In each digit of a prosthetic hand this piece joins a small gearmotor to the gear case above it and keeps motor and worm on one axis. Measure x from the knuckle's axis; the worm's axis is at x = 6.3, y = 0. The motor has a 4 mm boss 0.7 mm high, two M1.6 threads 2.4 mm deep at y = ±4.5 and a shaft 10 mm long. The case's foot bears from x = -2.7 to near 3 and has M2 threads at (-0.7, ±3.4).

The worm has a 4.45 mm spigot that ends 0.55 mm below the foot's face, with a socket 8.4 mm deep for the shaft. Its 8 mm collar turns 0.05 mm above that face. When a digit opens against an obstacle, the collar pushes down with 308 N. The surrounding block has a pocket 12.4 mm wide with side slots out to y = ±7.1 from x = 3.7 to 8.9. 250 a year.

The plate overhangs the foot, so 308 N at the worm pries it off. About the foot's back edge at x = -2.7 the two M2 screws hold 308 × 9.0 / 2.0 = 1,390 N, or 690 N each. That calls for a stiff, strong plate: 42CrMo4, nickel plated.

The shaft must not touch the socket's bottom, so the plate has to be thicker than 10 + 0.55 − 8.4 = 2.15 mm. At 2.66 mm the shaft stops 0.5 mm short. M1.6 socket heads, 1.6 mm high, sit in 1.8 mm counterbores and stay clear of the turning collar. The floor left is 0.86 mm.

Wings out to y = ±6.9 engage the block's slots and close the counterbores' outer walls, which would break out of a 12 mm plate.

The outline is laser-cut. The 4.03 mm boss seat and the 4.5 mm spigot seat are milled on one axis, since they align motor and worm.

The part in build123d (millimetres):

```python
"""Motor plate."""

from build123d import *

CUT = Mode.SUBTRACT
SUNK_M1_6 = (1.8, 3.2)
WORM_X = 6.3
SPIGOT_SEAT = (4.5, 0.9)
N20_X = 10
N20_Y = 12
N20_HOLES = 9
N20_BOSS_SEAT = 4.03
CASE_BACK = -3
PLATE_SCREWS = [(-0.7, -3.4), (-0.7, 3.4)]
MOTOR_PLATE_T, WING_X, WING_HALF = 2.66, (3.9, 8.7), 6.9         # the plate's wings key the block
MOTOR_SCREW_SEAT, PLATE_HOLE_D = (3.5, 1.8), 2.2                 # the socket heads lie 0.2 below the plate's face


def rod(d, start, way, length, mode=Mode.ADD, end_d=None):
    """A cylinder, or a cone that ends at end_d, from start along way."""
    plane = Plane(start, z_dir=way)
    add(Solid.make_cylinder(d / 2, length, plane) if end_d is None else Solid.make_cone(d / 2, end_d / 2, length, plane), mode=mode)


def outline(*corners):
    """A face through corners (u, v) or (u, v, radius)."""
    with BuildSketch() as sketch:
        with BuildLine():
            Polyline(*[c[:2] for c in corners], close=True)
        make_face()
        for c in corners:
            if len(c) == 3:
                fillet(sketch.vertices().sort_by_distance((c[0], c[1], 0))[0], c[2])
    return sketch.face()


def upward(face, z0, z1, mode=Mode.ADD):
    """Extrudes a plan (x, y) from z0 to z1."""
    extrude(Plane.XY.offset(z0) * face, amount=z1 - z0, dir=(0, 0, 1), mode=mode)


def rounded_box(x, y, r):
    return outline((x[0], y[0], r), (x[1], y[0], r), (x[1], y[1], r), (x[0], y[1], r))


with BuildPart() as plate:
    upward(rounded_box((CASE_BACK + 0.1, WORM_X + N20_X / 2), (-N20_Y / 2, N20_Y / 2), 0.8), 0, MOTOR_PLATE_T)
    upward(rounded_box(WING_X, (-WING_HALF, WING_HALF), 0.5), 0, MOTOR_PLATE_T)
    rod(N20_BOSS_SEAT, (WORM_X, 0, 0), (0, 0, 1), MOTOR_PLATE_T, CUT)
    rod(SPIGOT_SEAT[0], (WORM_X, 0, MOTOR_PLATE_T), (0, 0, -1), SPIGOT_SEAT[1], CUT)
    for side in (-1, 1):
        for d, depth in ((SUNK_M1_6[0], MOTOR_PLATE_T), MOTOR_SCREW_SEAT):
            rod(d, (WORM_X, side * N20_HOLES / 2, MOTOR_PLATE_T), (0, 0, -1), depth, CUT)
    for x, y in PLATE_SCREWS:
        rod(PLATE_HOLE_D, (x, y, 0), (0, 0, 1), MOTOR_PLATE_T, CUT)

result = plate.part
```
